On a vertical screw axis the motor is folded back beside the screw, and this plate, 200 a year, carries it. From the screw's axis, a bearing block offers a flat face with M5 threads at (±20, 36) and (±38, 12), and on that face stands a bearing retainer 42 mm square and 8 thick, centred on the screw. The motor bolts to the same side as the block, 115 mm out from the screw, with a 50 mm spigot and M5 screws on a 70 mm circle, weighs 1.7 kg, and must shift by 3 mm to tighten a belt that pulls up to 218 N on the other side; its cables pass through a 17 mm grommet hole at (63, 115), and a sheet hood grips the plate's sides, 149 mm apart, with M4 screws 44 and 132 mm out. Between its side walls, the profile that carries the block reaches 3 mm out from the screw's axis, and the plate must clear it.

The plate bridges a bearing block and a motor that lie on the same side of it, so it can stay flat. I mill it from a laser-cut blank of 6061-T6, 10 mm thick, and anodise it black. That thickness leaves 3 mm on each side of the hood's M4 threads, which are tapped into its edges.

A notch 44 mm wide lets the retainer through with 1 mm on three sides, so the plate lies directly on the block. The four screws to the block are sunk on the belt's side, clear of the belt.

The spigot's opening and the four screw holes are slots with 3 mm of travel toward and away from the screw. The spigot has 0.2 mm of play across its slot, so the motor stays in line with the screw while it slides; its flange, flat on the plate, keeps its shaft parallel to the screw. The plate reaches from 4 mm out from the screw's axis, 1 mm clear of the profile, to 150 mm, past the motor's flange.

CAD program (build123d, mm):

```python
"""Z motor plate.

The screw's axis stands at x = 0, y = 36 (SCREW_Z), and y runs out toward the motor.
The belt's side is z = 0; the block and the motor lie on z = 10.
"""

import math
from typing import NamedTuple
from build123d import *

UP = (0, 0, 1)
AHEAD = (1, 0, 0)
BACK = (-1, 0, 0)
PITCH = {3: 0.5, 4: 0.7, 5: 0.8, 6: 1, 8: 1.25}
CORE = {3: 2.5, 4: 3.3, 5: 4.2, 6: 5, 8: 6.8}
CLEAR = {3: 3.4, 4: 4.5, 5: 5.5, 6: 6.6, 8: 9}
SINK = {3: 6.5, 4: 8, 5: 9.5, 6: 11, 8: 14}
POINT = 0.3  # height of a drill's point, by its diameter
PIN_LEAD_IN = 0.3
DECK = 36  # the profile's deck, level with the screw's axis
BUNDLE_HOLE = 17
TOOTH_PITCH = 5
PINION_TEETH = 22
Z_BELT_TEETH = 68
TENSION = 3


class Servo(NamedTuple):
    flange: float
    length: float
    spigot: float
    circle: float
    screw: int
    shaft: float
    shaft_l: float
    key: int
    torque: float
    rotor: float


SERVO_400 = Servo(60, 145, 50, 70, 5, 14, 30, 5, 1.27, 32)
SERVO_BRAKED = SERVO_400._replace(length=150, rotor=30)
SPIGOT_PLAY = 0.2  # of a motor's spigot in its slot
SCREW_Z = 36
Z_PLATE_T = 10
Z_PLATE_W = 149
Z_PLATE_H = 186
RETAINER = 42
RETAINER_R = 5
Z_PLATE_SCREWS, Z_GUARD_SCREWS, Z_PLATE_CABLE = [(20, 72), (38, 48)], (80, 168), 63


class Holes(NamedTuple):
    """Like holes: their mouths, the way into the metal, size and depth."""
    spots: list
    way: tuple
    d: float
    depth: float
    kind: str = "plain"  # or "tapped", "reamed"
    through: bool = True
    sink: tuple = None  # counterbore: diameter, depth

    @property
    def core(self):
        return {"plain": self.d, "tapped": CORE.get(self.d), "reamed": round(self.d - 0.2, 1)}[self.kind]

    @property
    def drilled(self):
        """Depth of the drill's full diameter in a blind hole."""
        return self.depth + {"plain": 0, "tapped": 2 * PITCH.get(self.d, 0), "reamed": 0.5}[self.kind]


def tapped(spots, way, size, depth, through=False):
    return Holes(spots, way, size, depth, "tapped", through)


def bolted(spots, way, size, depth, sunk=0):
    return Holes(spots, way, CLEAR[size], depth, sink=(SINK[size], sunk) if sunk else None)


def facing(spot, z):
    return Plane(origin=spot, z_dir=z).location


def both(points):
    """The points and their mirror images about the second axis."""
    return [(s * a, b) for a, b in points for s in (1, -1)]


def four(a, b):
    return both([(a, b), (a, -b)])


def level(points, z):
    return [(a, b, z) for a, b in points]


def mirrored(half):
    """A whole outline from its right half."""
    return half + [(-p[0], *p[1:]) for p in reversed(half) if p[0]]


def outline(points):
    """A face through (x, y) or (x, y, corner radius)."""
    with BuildSketch() as shape:
        with BuildLine():
            Polyline(*[p[:2] for p in points], close=True)
        make_face()
        for x, y, radius in [p for p in points if len(p) == 3]:
            fillet(shape.vertices().sort_by_distance((x, y, 0))[0], radius)
    face = shape.sketch.face()
    return face if face.normal_at().Z > 0 else -face


def turned(points):
    """A solid of revolution about z through (diameter, z)."""
    with BuildPart() as body:
        revolve(Plane.XZ * outline([(d / 2, z) for d, z in points]), Axis.Z)
    return body.part


def drill(table):
    """Cuts a table of holes into the part that is being built."""
    for holes in table.values():
        mouth = [(holes.sink[0], 0), (holes.sink[0], -holes.sink[1]), (holes.d, -holes.sink[1])] if holes.sink else [(holes.d, 0)]
        if holes.kind == "reamed":
            mouth = [(holes.d + 2 * PIN_LEAD_IN, 0), (holes.d, -PIN_LEAD_IN)]
        if holes.through and holes.kind == "reamed":
            end = [(holes.d, PIN_LEAD_IN - holes.depth), (holes.d + 2 * PIN_LEAD_IN, -holes.depth), (0, -holes.depth)]
        elif holes.through:
            end = [(holes.d, -holes.depth), (0, -holes.depth)]
        else:
            step = [] if holes.kind == "plain" else [(holes.d, -holes.depth), (holes.core, -holes.depth)]
            end = step + [(holes.core, -holes.drilled), (0, -holes.drilled - POINT * holes.core)]
        tool = turned([(0, 0), *mouth, *end])
        with Locations(*[facing(spot, -Vector(holes.way)) for spot in holes.spots]):
            add(tool, mode=Mode.SUBTRACT)


def pitch_radius(teeth):
    return teeth * TOOTH_PITCH / (2 * math.pi)


def centres(first, second, belt):
    """Centre distance of two pulleys, from their teeth and the belt's."""
    step, c = pitch_radius(first) - pitch_radius(second), belt * TOOTH_PITCH / 2
    for _ in range(20):
        lean = math.asin(step / c)
        c = ((belt - (first + second) / 2) * TOOTH_PITCH - 2 * lean * step) / (2 * math.cos(lean))
    return c


Z_MOTOR_Z = SCREW_Z + centres(PINION_TEETH, PINION_TEETH, Z_BELT_TEETH)


def servo_spots(servo, at=(0, 0)):
    step = servo.circle / 2 * math.sqrt(0.5)
    return [(at[0] + a, at[1] + b) for a, b in four(step, step)]


def motor_slots(servo, at):
    """The middle and width of the slot for a motor's spigot, and of those for its screws."""
    return [(at, servo.spigot + SPIGOT_PLAY)] + [(spot, CLEAR[servo.screw]) for spot in servo_spots(servo, at)]


Z_PLATE_HOLES = {"block": bolted(level(both(Z_PLATE_SCREWS), 0), UP, 5, Z_PLATE_T, 5.5), "cables": Holes([(Z_PLATE_CABLE, Z_MOTOR_Z, 0)], UP, BUNDLE_HOLE, Z_PLATE_T),
                 "guard left": tapped([(Z_PLATE_W / 2, y, Z_PLATE_T / 2) for y in Z_GUARD_SCREWS], BACK, 4, 8),
                 "guard right": tapped([(-Z_PLATE_W / 2, y, Z_PLATE_T / 2) for y in Z_GUARD_SCREWS], AHEAD, 4, 8)}
Z_PLATE_SLOTS = motor_slots(SERVO_BRAKED, (0, Z_MOTOR_Z))


def z_plate_outline():
    notch = RETAINER / 2 + 1
    return outline(mirrored([(notch, SCREW_Z + notch, RETAINER_R + 1), (notch, DECK + 4, 2), (Z_PLATE_W / 2, DECK + 4, 2), (Z_PLATE_W / 2, Z_PLATE_H, 2)]))


with BuildPart() as base:
    extrude(z_plate_outline(), amount=Z_PLATE_T, dir=UP)
    with BuildSketch():
        for spot, width in Z_PLATE_SLOTS:  # the motor slides to tighten the belt
            with Locations(spot):
                SlotCenterToCenter(TENSION, width, rotation=90)
    extrude(amount=Z_PLATE_T, mode=Mode.SUBTRACT)
    drill(Z_PLATE_HOLES)

result = base.part
```
